A 10 mm stainless water pipe leaves a pump's aluminium body through a groove 10.5 mm wide in the flat underside. The pipe's lowest line is level with that face. It is bedded in epoxy, but people pull on the hoses, and a 50 N tug outside levers the pipe out of its groove with about 200 N. Hold it in near the rim. Measured from the pump's centre, a cover ends at radius 90 and the body at radius 136. The pipe runs straight out and level only from radius 100 to 120 in one place and to 126 in the other, then bends down out of the groove, so the part sits between 100 and 120. Nothing else comes within 17.5 mm of the pipe's centre line to either side. The body runs at up to 80 °C and may get wet. There are two places per pump, 800 parts a year.

The pipe is flush with the face, so a flat strap across the groove holds it and no bend is needed. It is laser-cut from 3 mm 304 sheet, which stands water and heat.

The strap is 34 × 12 mm with round ends. Centred at radius 113, it reaches from 107 to 119, 1 mm short of the nearer bend. Two 4.5 mm holes, 22 mm apart, take M4 screws. That spacing leaves 3.75 mm of aluminium between each thread and the groove, and the same width of steel between each hole and the strap's edge.

As a beam on its screws, 200 N in the middle gives 200 × 22/4 = 1,100 N·mm. The section is 12 × 3²/6 = 18 mm³, so the stress is 61 MPa, against a yield of about 215 MPa.

The part in CadQuery (millimetres):

```python
"""Pipe clamp.

The origin is the strap's centre, on the pipe's line at radius 113 from the pump's centre.
z = 0 lies on the body's underside and z points down, away from it; x points outward along the pipe.
"""

import cadquery as cq

CLAMP_SCREWS = dict(m=4, r=11, n=2, start=90)
CLEAR = {3: 3.7, 4: 4.5, 5: 5.5, 6: 6.6, 8: 9, 10: 11}
CLAMP_W = 12
CLAMP_L = 34
CLAMP_T = 3

result = (
    cq.Workplane("XY")
    .slot2D(CLAMP_L, CLAMP_W, 90)
    .extrude(CLAMP_T)
    .faces(">Z")
    .workplane(origin=(0, 0, 0))
    .polarArray(CLAMP_SCREWS["r"], CLAMP_SCREWS["start"], 360, CLAMP_SCREWS["n"])
    .hole(CLEAR[CLAMP_SCREWS["m"]])
)
```
